A cabinet door is locked by a quarter-turn latch. This part sits on the latch's shaft and turns in behind a fixed upright.

Datum: the shaft's axis, and the plane of its shoulder.
- Shaft: 12 mm shoulder, then an 8 mm square 4.8 mm long with an M5 thread in its end. An M5 screw and a 15 mm washer hold the part.
- Upright: its rear face lies in the datum plane, from 32 to 72 mm to one side of the axis, with 5 mm corner radii.
- A second door's latch, 104 mm away, uses the same upright; stay within 50 mm of the axis.
- Turned by 90°, the part must clear the upright.
- Load: 200 N from someone tugging at the locked door.
- Dry indoor cabinet, opened by hand.
- 80 a year.

A flat bar does the job, because shoulder and upright share one plane; no crank is needed. I laser cut it from 5 mm S235, tumble it and zinc plate it.

It reaches 44 mm, so 12 mm lies behind the upright and 8 mm is left to the middle between the two latches. Turned away, its 20 mm width reaches only 10 mm sideways, well short of the upright at 32.

The weakest section is beside the square hole, where 20 - 8.2 = 11.8 mm is left. With 200 N at the very tip, 200 x 44 / (11.8 x 5² / 6) = 179 MPa, below the steel's 235.

The hole is 8.2 mm square, for 0.1 mm of play a side. The 5 mm plate stands 0.2 mm over the shaft's square, so the washer grips the plate and not the shaft. The corners have a 5 mm radius for the hand that works behind the door.

The part in FreeCAD (millimetres):

```python
"""Latch tongue."""

import FreeCAD as App
import Part
from FreeCAD import Vector

LATCH_AT = 52
LATCH_DRIVE = 8
TONGUE_T = 5


def pad(xs, ys, zs):
    """A block between two values on each axis."""
    return Part.makeBox(xs[1] - xs[0], ys[1] - ys[0], zs[1] - zs[0],
                        Vector(xs[0], ys[0], zs[0]))


def span(size, middle=0):
    return middle - size / 2, middle + size / 2


tongue = pad((8 - LATCH_AT, 10), span(20), (0, TONGUE_T))
corners = [e for e in tongue.Edges if abs(e.CenterOfMass.z - TONGUE_T / 2) < 1e-6]
tongue = tongue.makeFillet(5, corners)

drive = pad(span(LATCH_DRIVE + 0.2), span(LATCH_DRIVE + 0.2), (0, TONGUE_T))

result = tongue.cut(drive)
Part.show(result)
```
